A small brushed motor drives a toy car's gearbox through this first, fastest gear.

- Shaft: 3.175 mm, ground to h5 (0 to -0.005 mm), plain and round. It ends 20 mm above the motor's seating face; the motor's boss fills the first 4.5 mm.
- Mating wheel: plastic, 58 teeth, module 0.8, 20° pressure angle, no profile shift. Its teeth lie 5 to 11 mm above the seating face, 27.44 mm from shaft to wheel axis.
- Reduction: 5.8 to 1.
- Speed up to 30,000 rpm in both directions; 0.146 N m at stall.
- The motor is changed with the gear in place, through a 13.1 mm hole.
- 100,000 a year, at low cost.

A reduction of 5.8 from 58 teeth means ten teeth here. The given centre distance is 0.24 mm over standard, which I use as a profile shift of 0.3 module; it thickens the small teeth at the root. The tips are 10 mm across, so the gear passes the 13.1 mm hole with 1.5 mm to spare all round.

One outline along the whole axis suits pressing from powder, so it is sintered steel, tumbled afterwards. At stall the tooth force is only 146 N mm / 4.04 mm = 36 N.

The shaft is plain, so the press fit alone carries the torque. The bore is sized to 3.16 H5, which gives 0.005 to 0.015 mm of grip. The gear is 12 mm long, twice the mating face, to lengthen that grip. About 1.7 mm of steel remains between bore and tooth root.

The part in CadQuery (millimetres):

```python
"""Motor pinion."""

from math import acos, cos, degrees, radians, sin, tan
import cadquery as cq


class Gear:
    def __init__(self, module, teeth, shift, tip_d, low, high):
        self.module, self.teeth, self.shift = module, teeth, shift
        self.tip_d, self.low, self.high = tip_d, low, high


PINIONS = [Gear(0.8, 10, 0.3, 10, 5, 17), Gear(1.25, 12, 0.4, 18.4, 10, 23), Gear(1.75, 10, 0.35, 22, 15, 37.5), Gear(3, 9, 0.25, 34, 27, 53.5)]
HEADINGS = [-93.5, -16.5, 48.5, -12]  # from each pinion toward its wheel
PRESSURE_ANGLE = 20
PINION_BORES = {0: 3.16, 2: 11, 3: 14}  # 0, this gear: H5, pressed on the motor's h5 shaft, 0.005 to 0.015 tight; 2 and 3, later pinions: lined with nylon as a bearing


def polar(r, angle):
    return r * cos(radians(angle)), r * sin(radians(angle))


def working_r(gear):
    return gear.module * (gear.teeth / 2 + gear.shift)


def root_r(gear):
    return working_r(gear) - 1.25 * gear.module


def tooth_outline(gear, z, phase):
    """Involute teeth with fully rounded roots, one of them at the angle phase."""
    involute = lambda angle: tan(angle) - angle
    pressure, pitch = radians(PRESSURE_ANGLE), 360 / gear.teeth
    base_r, backlash = gear.module * gear.teeth / 2 * cos(pressure), 0.1 + 0.05 * gear.module
    half = pitch / 4 + degrees((2 * gear.shift * tan(pressure) - backlash / 2 / gear.module) / gear.teeth + involute(pressure))
    foot, tip = max(base_r, root_r(gear) + 0.4 * gear.module), gear.tip_d / 2
    flank = [(r, half - degrees(involute(acos(base_r / r)))) for r in (foot + (tip - foot) * (k / 4) ** 1.5 for k in range(5))]
    outline = cq.Workplane("XY", origin=(0, 0, z)).moveTo(*polar(foot, phase - flank[0][1]))
    for middle in (phase + k * pitch for k in range(gear.teeth)):
        rising, falling = ([polar(r, middle + side * angle) for r, angle in flank] for side in (-1, 1))
        outline = (
            outline.spline(rising[1:], includeCurrent=True)
            .threePointArc(polar(tip, middle), falling[-1])
            .spline(falling[-2::-1], includeCurrent=True)
            .threePointArc(polar(root_r(gear), middle + pitch / 2), polar(foot, middle + pitch - flank[0][1]))
        )
    return outline.close()


def steel_pinion(stage):
    gear = PINIONS[stage]
    return (
        tooth_outline(gear, gear.low, HEADINGS[stage])
        .extrude(gear.high - gear.low)
        .faces(">Z")
        .workplane(origin=(0, 0, gear.high))
        .hole(PINION_BORES[stage])
    )


result = steel_pinion(0)
```
